- The visible waist of a humanoid robot: it joins the leg shells to the torso shell and houses a depth camera that looks forward.
- Datum: top of two frame brackets, on the body's vertical axis; y is rearward.
- Brackets: M4 threads at x ±56, y 34 and 56.
- A column with an 80 x 46 mm head, centred at y 47, stands through the part, with cable looms on its front. The part is lowered over them.
- Leg shells, 3 mm thick, end at the datum: 214 mm wide outside, 90 mm ahead, 93 mm behind. Four screws enter through them, 12 mm below. They widen downward, and are a left and a right half that go on from the sides once the part is in place.
- The torso shell hangs round the part from 47 mm up. Inside it is about 220 x 184 mm there, and 252 x 197 mm at 108 mm up. Its front edge rises in an arch, to 96 mm up in the middle.
- Camera: 174 x 38 x 17 mm, 140 g, front bowed by 20 mm. Its centre is 24 mm up and its foremost point at y -93. M3 threads in its top at x ±28, y -68; cable at the back.
- Indoor; 50 a year.

This is a light cover with many interfaces: a locating lip, screw bosses, a camera pocket and a sculpted skin. Printed PA12 makes them in one piece without tools, and paint finishes it.

A 3 mm floor rests on the brackets and takes the four M4 screws. Its 90 x 118 mm opening lets the column's head and the looms through. Below the floor a 22 mm lip lies inside the leg shells with 0.12 mm of room and carries four bosses for their screws. It widens to about 232 mm, more than the shells' mouth of 207 mm, so their halves close round it from the sides.

Above, a 2.5 mm wall narrows to 206 mm across and then widens inside the torso shell, so no gap shows from outside. It ends 108 mm up, 12 mm above the top of the torso shell's front arch.

The camera is wider than the front of the waist can hide, so a brow grows round it, 2.5 mm thick above and 2.2 mm below and at the sides. The camera slides in from the front with 0.3 mm of play. Two screws hold it from above, and its cable leaves by a 14 mm hole at the back.

CAD program (CadQuery, mm):

```python
"""Waist. z is the height above the ground; the brief's datum lies at z = 772."""

import math
from functools import cache
import cadquery as cq

LEGS = ((388, 110, 95, 97, 2.3, 0, 0), (450, 123, 99, 102, 2.4, 0, 0), (530, 134, 103, 108, 2.4, 0, 0), (620, 139, 106, 114, 2.4, 0, 0),
        (690, 138, 105, 114, 2.4, 0, 0), (735, 127, 100, 106, 2.4, 0, 0), (772, 107, 90, 93, 2.4, 0, 0))
WAIST = ((772, 107, 90, 93, 2.4, 0, 0), (790, 103, 87, 89, 2.4, 0, 0), (820, 108, 90, 90, 2.5, 0, 0), (885, 125, 97, 96, 2.6, 0, 0))
SHELL, WALL = 3, 2.5
CLEAR = {2: 2.4, 2.5: 2.9, 3: 3.4, 4: 4.5, 5: 5.5, 6: 6.6, 8: 9}
PILOT = 2.3
COLUMN_Y = 45
COLUMN_CAP = (80, 46)
RING_BOLTS = [(x, COLUMN_Y + y) for x in (-56, 56) for y in (-11, 11)]
HIP_Z = 772
WAIST_TOP = 880
LEG_SCREWS, BELLY_SCREWS = [(420, 80), (760, 80)], [(420, -86), (760, -78)]
DEPTH_CAMERA, DEPTH_CAMERA_Y, DEPTH_CAMERA_Z, DEPTH_CAMERA_BOW = (174, 38, 17), -93, 796, 20
DEPTH_CAMERA_BOLTS = [(x, -68) for x in (-28, 28)]


@cache
def bends_of(rows):
    """Second derivatives of the natural spline through the rows."""
    steps, bends = [b[0] - a[0] for a, b in zip(rows, rows[1:])], [[0] * 7 for _ in rows]
    for _ in range(30):
        for k, (h, g) in enumerate(zip(steps, steps[1:]), 1):
            bends[k] = [(6 * ((c - b) / g - (b - a) / h) - h * p - g * q) / (2 * (h + g)) for a, b, c, p, q in zip(*rows[k - 1:k + 2], bends[k - 1], bends[k + 1])]
    return bends


def outer_point(rows, z, turn):
    """The skin at height z, turn degrees round from +x."""
    k = min(max(sum(r[0] <= z for r in rows) - 1, 0), len(rows) - 2)
    h = rows[k + 1][0] - rows[k][0]
    t = (z - rows[k][0]) / h
    cube = lambda f: max(f, 0) ** 3 - f if f <= 1 else 2 * (f - 1)
    _, wide, front, back, n, taper, middle = (a + t * (b - a) + h * h / 6 * (cube(1 - t) * p + cube(t) * q) for a, b, p, q in zip(*rows[k:k + 2], *bends_of(rows)[k:k + 2]))
    c, s = math.cos(math.radians(turn)), math.sin(math.radians(turn))
    r = (abs(c) ** n + abs(s) ** n) ** (-1 / n)
    return cq.Vector(middle + wide * r * c * (1 - taper * r * s), (back if s > 0 else front) * r * s, z)


def on_skin(rows, z, turn, inset=0):
    """The point at height z that lies inset under the skin, and the skin's normal there."""
    source = z
    for _ in range(6 if inset else 1):
        p = outer_point(rows, source, turn)
        normal = (outer_point(rows, source, turn + 0.05) - outer_point(rows, source, turn - 0.05)).cross(outer_point(rows, source + 0.05, turn) - p).normalized()
        source = z + inset * normal.z
    p = p - normal * inset
    return cq.Vector(p.x, p.y, z), normal


def skin(rows, z0, z1, inset=0):
    """The solid inside a skin between two heights, lofted through sections at even steps along its flank."""
    heights = [z0 + (z1 - z0) * k / 200 for k in range(201)]
    flank = [on_skin(rows, z, -60, inset)[0] for z in heights]
    run = [sum((b - a).Length for a, b in zip(flank, flank[1:k + 1])) for k in range(0, 201)]
    count = min(max(round(run[-1] / 16), 4), 30)
    levels = [min(zip(run, heights), key=lambda e: abs(e[0] - run[-1] * k / count))[1] for k in range(count + 1)]
    sections = []
    for z in levels:
        points = [on_skin(rows, z, 37.5 + 7.5 * k, inset)[0] for k in range(48)]
        sections.append(cq.Wire.assembleEdges([cq.Edge.makeSpline(points, periodic=True, parameters=list(range(49)))]))
    return cq.Workplane(obj=cq.Solid.makeLoft(sections))


def layer(rows, z0, z1, outer, inner):
    """What lies between two depths under a skin."""
    return skin(rows, z0, z1, outer).cut(skin(rows, z0 - 1, z1 + 1, inner))


def facing(point, normal):
    return cq.Workplane(cq.Plane(origin=point, normal=normal))


def seat(rows, z, turn):
    return facing(*on_skin(rows, z, turn))


def both_sides(spots):
    return [(z, t) for z, turn in spots for t in (turn, 180 - turn)]


def shell_bosses(body, rows, spots):
    """Bosses behind a lip, for the screws of the shell that lies on it."""
    for spot in spots:
        body = body.union(seat(rows, *spot).workplane(offset=-14).circle(9 / 2).extrude(14 - SHELL - 1.2))
    for spot in spots:
        body = body.cut(seat(rows, *spot).circle(PILOT / 2).extrude(-15))
    return body


def ring_floor(z):
    """The opening for column and looms in a ring's floor, and the holes for its brackets."""
    opening = (
        cq.Workplane("XY", origin=(0, 14, z - 1))
        .rect(COLUMN_CAP[0] + 10, 118)
        .extrude(SHELL + 2)
        .edges("|Z")
        .fillet(8)
    )
    holes = cq.Workplane("XY", origin=(0, 0, z - 1)).pushPoints(RING_BOLTS).circle(CLEAR[4] / 2).extrude(SHELL + 2)
    return opening.union(holes)


def camera_plan(grow, y, z):
    """The depth camera from above: its front is bowed."""
    half, front, back = DEPTH_CAMERA[0] / 2 + grow, DEPTH_CAMERA_Y, DEPTH_CAMERA_Y + DEPTH_CAMERA[1] + grow
    return (
        cq.Workplane("XY", origin=(0, y, z))
        .moveTo(-half, front + DEPTH_CAMERA_BOW)
        .threePointArc((0, front), (half, front + DEPTH_CAMERA_BOW))
        .lineTo(half, back)
        .lineTo(-half, back)
        .close()
    )


def make_waist():
    high = DEPTH_CAMERA[2] / 2
    waist = (
        skin(WAIST, HIP_Z, WAIST_TOP)
        .cut(skin(WAIST, HIP_Z + SHELL, WAIST_TOP + 1, WALL))
        .union(layer(LEGS, HIP_Z - 22, HIP_Z + 1, SHELL + 0.12, SHELL + WALL))
        .cut(ring_floor(HIP_Z))
    )
    waist = shell_bosses(waist, LEGS, [s for s in both_sides(LEG_SCREWS + BELLY_SCREWS) if s[0] > 600])
    waist = waist.union(camera_plan(WALL, 1, DEPTH_CAMERA_Z).extrude(high + WALL, both=True))  # the camera's brow
    for shift in (0, -10):
        waist = waist.cut(camera_plan(0.3, shift, DEPTH_CAMERA_Z - high - 0.3).extrude(2 * high + 0.3))
    waist = waist.cut(
        cq.Workplane("XY", origin=(0, 0, DEPTH_CAMERA_Z + high + WALL))
        .pushPoints(DEPTH_CAMERA_BOLTS)
        .circle(CLEAR[3] / 2)
        .extrude(-WALL)
    )
    return waist.cut(facing((0, DEPTH_CAMERA_Y + DEPTH_CAMERA[1], DEPTH_CAMERA_Z), (0, -1, 0)).circle(14 / 2).extrude(-6))


result = make_waist()
```
